In the lid drive of a delivery robot, three joints need the same pin. In each, an 8 mm thick tongue sits between two 3 mm cheeks, with 0.2 mm of play on either side, and all holes are 6 mm. The joints turn slowly, through a third of a turn at most, each time the lid moves. If someone shoves the open lid, the tongue loads the pin with up to 720 N, half of it going into each cheek. The pin has to go in from one side and be secured by hand at the other, where it can be released again for repair. It passes through a slot 24 mm wide, centred on the tongue, and gets wet. That makes 180 a year.

I turn a headed pin from 303 stainless, which cuts freely and does not rust in the joint. A standard 5 mm snap clip secures the far end, goes on from the side and comes off again.

The shank is 5.95, so it turns freely in the 6 mm holes. The stack measures 8 + 6 + 0.4 = 14.4, and I leave 14.6 between head and clip so that nothing is pinched. The groove is 5 across and 0.75 wide for the 0.7 clip, with 1.75 of shank beyond it to keep the clip's edge from breaking out.

With a head of 10 x 2 the whole pin is 19.1 long and passes the 24 mm slot. Both ends have 0.4 chamfers, one of which leads the pin in.

At 720 N, double shear is only 13 MPa. Bending between tongue and cheeks decides: about 1.3 N m, or 64 MPa.

The part in CadQuery (millimetres):

```python
"""Link pin."""

import cadquery as cq

SHEET = 3
HINGE_PIN = 6
LUG_W = 8

LINK_PIN_GRIP, LINK_PIN_D, LINK_PIN_HEAD, CLIP = LUG_W + 2 * SHEET + 0.6, HINGE_PIN - 0.05, (10, 2), (5, 11, 0.7)   # DIN 6799 clip
PIN_TIP = 2.5
d = LINK_PIN_D
head = LINK_PIN_HEAD
grip = LINK_PIN_GRIP
clip = CLIP

end = grip + PIN_TIP
shank = cq.Workplane("XY").circle(d / 2).extrude(end)
part = (
    cq.Workplane("XY")
    .circle(head[0] / 2)
    .extrude(-head[1])
    .union(shank)
    .faces("<Z or >Z")
    .edges()
    .chamfer(0.4)
)
groove = (
    cq.Workplane("XY", origin=(0, 0, grip))
    .circle((d + 1) / 2)
    .circle(clip[0] / 2)
    .extrude(clip[2] + 0.05)
)

result = part.cut(groove)
```
